Behind a clear window in a gripper's side sits its control board. The window needs an outer frame that holds it down and hides everything but the status lamps.

Origin: the middle of the window recess, seen from outside, y up.

- Recess: 40 × 42 mm, corner radius 5.2 mm.
- Window: acrylic, 1.5 mm thick, on a foam gasket that pushes it outwards.
- Three standoffs pass through the window and end level with its outer face, with M2.5 threads, at (0, −15.3), (−14.3, 15.3) and (14.3, 15.3).
- From the window's outer face to the gripper's surface is 2 mm; nothing should catch chips.
- Three lamps in an upright row show within a strip of 10 × 2 mm centred on (3.6, 4.2).
- Acrylic cracks under screw heads, so keep that load off it.
- Coolant spray; 300 a year.

A flat opaque plate is enough, so I laser-cut it from 2 mm 5052 aluminium and anodise it against coolant. At that thickness it finishes flush with the gripper's surface.

The plate measures 39.6 × 41.6 mm, which leaves 0.2 mm all round in the recess. Its back rests on the three standoffs. The screws therefore clamp metal to metal, and the acrylic feels only the push of the foam.

The plate alone doesn't keep coolant out: it creeps in round the edge, through the slot and past the screw heads, then through the window's standoff holes to the board. The foam seals only the window's rim. So I glue the plate to the window before the two go in, with an unbroken bead round each standoff hole, and put sealant under the screw heads. Neutral-cure silicone does both: it doesn't attack acrylic, and the screws still come out. The bead stays clear of the holes themselves and the foam gives way by its thickness, so the plate still seats on the standoffs. Plate and window then lift off as one piece.

The holes are 3 mm, countersunk to 5.6 mm so that the M2.5 heads sink in. One upright slot, 11 × 2.5 mm with round ends, shows all three lamps. A single slot is easier to line up with the board than three small holes.

CAD program (CadQuery, mm):

```python
"""Mask. Silicone bonds it to the window round each standoff hole, and seals the screw heads."""

import cadquery as cq

FIT = 0.2
WINDOW = (40, 42, 5.2)
MASK_T = 2
POSTS = ((0, -15.3), (-14.3, 15.3), (14.3, 15.3))  # standoffs, on the board
LIGHT_SLOT = (3.6, 4.2, 11, 2.5)  # in the mask: centre, length, width

mask = (
    cq.Workplane("XY")
    .rect(WINDOW[0] - 2 * FIT, WINDOW[1] - 2 * FIT)
    .extrude(MASK_T)
    .edges("|Z")
    .fillet(WINDOW[2] - FIT)
    .faces(">Z")
    .workplane(origin=(0, 0, MASK_T))
    .pushPoints([LIGHT_SLOT[:2]])
    .slot2D(*LIGHT_SLOT[2:], angle=90)
    .cutThruAll()
    .faces(">Z")
    .workplane(origin=(0, 0, MASK_T))
    .pushPoints(POSTS)
    .cskHole(3, 5.6, 90)
)

result = mask
```
